Two sheet-steel boxes on a tow tractor are bolted down through walls only 2 mm thick, and the bolts must not pull through. Each box has two places that need this part, inside the wall.
- At each place: two M8 bolts, 60 mm apart.
- Across the bolts' line, the nearest side wall is 24 mm away, with an inside bend radius of 2 mm at its foot.
- Along the line, measured from midway between the bolts, 50 mm is free toward one end and 46 mm toward the other.
- Load: the heavier box weighs 20 kg, with its centre 222 mm above the wall. A jolt of 1 g across the pair gives about 360 N a bolt.
- Damp air; one box is open at the bottom, so some splash gets in.
- One shape should serve all places: 240 a year.

A washer under each bolt would load a small ring of thin sheet. One plate under both bolts spreads the pull over 44 x 84 mm and also keeps the wall flat between them.

The width comes from the tighter box: 22 mm to each side of the bolts ends just where the wall's bend begins, so the plate lies flat. The length of 84 mm leaves 12 mm beyond each bolt's centre and fits between the neighbouring walls.

At 6 mm thick, S235 barely bends under 360 N a bolt, and the bolts stay short. The two holes are 9 mm, which gives the bolts play to find their threads. Corners have a 4 mm radius so that they don't scratch the paint.

The plate is symmetrical and can't go in the wrong way round. It is cut by laser and zinc plated.

CAD program (build123d, mm):

```python
"""Cleat."""

from build123d import *

CLEAT, CLEAT_BOLTS = (44, 84, 6), (-30, 30)  # spreads two bolts' pull over a thin wall
CLEAR = {3: 3.4, 4: 4.5, 5: 5.5, 6: 6.6, 8: 9, 10: 11, 12: 13.5}
UP = (Align.CENTER, Align.CENTER, Align.MIN)
Z = Vector(0, 0, 1)
CUT = Mode.SUBTRACT


def facing(point, way, across=None):
    """A place at point whose z looks along way."""
    return Location(Plane(point, x_dir=across, z_dir=way))


def holes(d, points, way, depth):
    with Locations(*[facing(p, way) for p in points]):
        Cylinder(d / 2, depth, align=UP, mode=CUT)


with BuildPart() as cleat:
    with BuildSketch():
        RectangleRounded(*CLEAT[:2], 4)
    extrude(amount=CLEAT[2])
    holes(CLEAR[8], [(0, v, 0) for v in CLEAT_BOLTS], Z, CLEAT[2])

result = cleat.part
```
